A survey drone keeps its 44 V switchgear on a tray that slides aft from the battery bay and comes out the same way for service; 60 are made a year. With the front bulkhead's middle as datum, the tray rests on level sills at 0 and 237 mm; the front window is 144 mm wide and 54 mm high, with grooves 2.5 mm deep in its sill, up to 4.5 mm and from 13.5 to 60 mm either side of the centre line; the rear window is 136 mm wide, with side notches 141.6 mm across and 3.4 mm high at the sill, two tapping screws of 2.9 mm go down at -8 mm, ±9 mm from the centre line, and the battery packs stand 29.5 mm ahead. It carries 0.32 kg at up to 3 g, each box on two M3 button-head screws from below, in line fore and aft: a terminal block at 20 mm (pitch 18) and a contactor at 158 mm (pitch 48) on the centre line, fuses at 38 mm (48) and monitors at 94 mm (24), both ±44 mm out, and small fuses at 72 mm (28), ±18 mm out.

The tray must be held at both ends, yet released from the front alone. Its rear end is therefore widened to 141 mm, and these ears slide into the notches, which hold them down. Only the front needs screws. The rest is 130 mm wide and passes the windows. The ears clear the front window by 1.5 mm a side, and the boxes' screw heads, 1.65 mm high, slide through the grooves in its sill. It starts 25 mm ahead of the front bulkhead, 4.5 mm short of the packs, and is 268 mm long.

I cut it from 3 mm plywood on the laser and varnish it. Wood is light, doesn't conduct under live terminals, and fits the 3.4 mm notches with 0.4 mm to spare. All screw holes are 3.3 mm.

Three windows take out wood. The widest leaves 26 mm of section near the rear sill. At 3 g the rear sill carries about 3.5 N, 43 mm away: 150 N mm on 39 mm³, or 4 MPa, which plywood takes easily.

The model, in OpenSCAD:

```openscad
/* Power tray. It carries the minus block, the contactor, and each string's main fuse, monitor and control fuse.

y runs aft, and the front bulkhead's middle is at y = -102; z = 0 is the tray's underside, which rests on the sills. */

$fn = 96;
eps = 0.01;

PLY = 3;
DECK_W = 65;  // half the tray's width
BULKHEAD_Y = [-102, 135];  // the bulkheads under the tray's front and rear
TRAY_EAR = 70.5;  // half width over the ears
TRAY_SCREW_X = 9;  // screws from the middle of the seat they go into
TRAY_SCREW_Y = 8;  // and from their bulkhead
PACK_L = 205;
PACK_Y = -234;

// distance between the two screws of each box
CONTACTOR_HOLES = 48;
FUSE_HOLES = 48;
BLOCK_HOLES = 18;
MONITOR_HOLES = 24;
CONTROL_FUSE_HOLES = 28;

// each string of packs has its own fuse, monitor and control fuse
STRING_X = 44;
STRING_FUSE_Y = -64;
MONITOR_Y = -8;
CONTROL_FUSE = [18, -30];

// distance between the screws, x and y
ON_POWER_TRAY = [
    [BLOCK_HOLES, 0, -82],
    [CONTACTOR_HOLES, 0, 56],
    for (side = [1, -1]) each [
        [FUSE_HOLES, side * STRING_X, STRING_FUSE_Y],
        [MONITOR_HOLES, side * STRING_X, MONITOR_Y],
        [CONTROL_FUSE_HOLES, side * CONTROL_FUSE[0], CONTROL_FUSE[1]]
    ]
];

box_screws = [for (b = ON_POWER_TRAY, side = [-1, 1]) [b[1], b[2] + side * b[0] / 2]];
tray_screws = [for (side = [-1, 1]) [side * TRAY_SCREW_X, BULKHEAD_Y[0] - TRAY_SCREW_Y]];

front = PACK_Y + PACK_L / 2 + 4.5;
rear = BULKHEAD_Y[1] + 6;

function span(middle, size) = [middle - size / 2, middle + size / 2];

// A rounded rectangle between the given limits.
module window(u, v, radius) {
    translate([min(u) + radius, min(v) + radius])
        offset(r = radius)
            square([abs(u[1] - u[0]) - 2 * radius, abs(v[1] - v[0]) - 2 * radius]);
}

// Round holes.
module hole(d, places) {
    for (p = places)
        translate(p) circle(d = d);
}

module tray() {
    difference() {
        linear_extrude(PLY) {
            window(span(0, 2 * DECK_W), [front, rear], 4);
            window(span(0, 2 * TRAY_EAR), [rear - 19, rear], 4);
        }
        translate([0, 0, -eps])
            linear_extrude(PLY + 2 * eps) {
                hole(3.3, concat(box_screws, tray_screws));
                window(span(0, 104), [92, 124], 8);
                for (side = [-1, 1])
                    window([side * 26, side * 54], [20, 80], 8);
            }
    }
}

tray();
```
